- Six a year, two per robot: a support for cables that cross the body above the computer.
- Datum: the cables' underside, z = 0, on the centreline, y = 0.
- It spans two posts of 20 mm T-slot profile, inner faces at y = ±110.5, which take M5 nuts at any height.
- Up to seven cables of 3 to 4 mm cross it at right angles, in lanes 9 mm apart from y = -36 to +36. Each must be held in its lane by a 2.5 mm cable tie.
- The computer's top is at z = -36, within y = ±66.
- Load: the cables' weight, under 5 N.
- Cables may rub on it for years as the robot shakes.

Little load and many holes call for a narrow strip: 3 mm 5052, 16 mm wide, bent down at both ends into a channel. The ends drop 29 mm along the posts and take one M5 screw each, 20 mm below the top. They stay outside the computer, and the strip itself is 33 mm above it, which leaves room for the ties' heads.

Ten 5 mm holes stand half a lane to each side of the cables, from y = -40.5 to +40.5. Neighbouring ties share a hole, so the lanes can stay at 9 mm with 4 mm of metal between holes. Beside a hole 11 mm of width remains: 5 N × 221 mm / 4 on 11 × 3²/6 = 16.5 mm³ gives 17 MPa.

The bar is laser cut and then tumbled, so that no edge chafes a cable.

The model, in CadQuery:

```python
"""Tie bar. It spans two posts, and carries the cables over router and computer; z = 0 is its top."""

import cadquery as cq

SIDES = (-1, 1)
THIN = 1.5
PLATE = 3
CLEAR = {3: 3.4, 4: 4.5, 5: 5.5, 6: 6.6}
LANE = 9
RISERS = dict(right_lamp=(-4, 3), display=(-3, 3), router=(-2, 3), computer=(-1, 4), stop=(0, 4), buttons=(1, 4), fan=(2, 3), release=(3, 3), left_lamp=(4, 3))  # lane and diameter
TIE_HOLE = 5
TIE_STRIP = 16
TIE_BAR_Z = 338
TIE_BAR_SCREW_Z = 318
BODY_W = 324
PROFILE = 20
SIDE_SPACER = 30  # between post and side panel
POST_Y = BODY_W / 2 - THIN - SIDE_SPACER - PROFILE / 2
BEND = 4  # inside radius


def tie_holes(lanes, u=0):
    """The holes on both sides of the cables in those lanes, in a row at u."""
    return [(u, LANE * k) for k in sorted({lane + j / 2 for lane in lanes for j in SIDES})]


RISER_LANES = [lane for lane, _ in RISERS.values()]

y, drop = POST_Y - PROFILE / 2, TIE_BAR_Z - TIE_BAR_SCREW_Z + 9
inner = y - PLATE
outside = BEND + PLATE  # outside radius

part = (
    cq.Workplane("YZ", origin=(-TIE_STRIP / 2, 0, 0))
    .moveTo(y, -drop)
    .lineTo(y, -outside)
    .tangentArcPoint((y - outside, 0), relative=False)
    .lineTo(outside - y, 0)
    .tangentArcPoint((-y, -outside), relative=False)
    .lineTo(-y, -drop)
    .lineTo(-inner, -drop)
    .lineTo(-inner, -outside)
    .tangentArcPoint((BEND - inner, -PLATE), relative=False)
    .lineTo(inner - BEND, -PLATE)
    .tangentArcPoint((inner, -outside), relative=False)
    .lineTo(inner, -drop)
    .close()
    .extrude(TIE_STRIP)
)

ties = cq.Workplane("XY").pushPoints(tie_holes(RISER_LANES)).circle(TIE_HOLE / 2).extrude(-PLATE)
screws = (
    cq.Workplane("XZ", origin=(0, y, TIE_BAR_SCREW_Z - TIE_BAR_Z))
    .circle(CLEAR[5] / 2)
    .extrude(2 * y)
)

result = part.cut(ties).cut(screws)
```
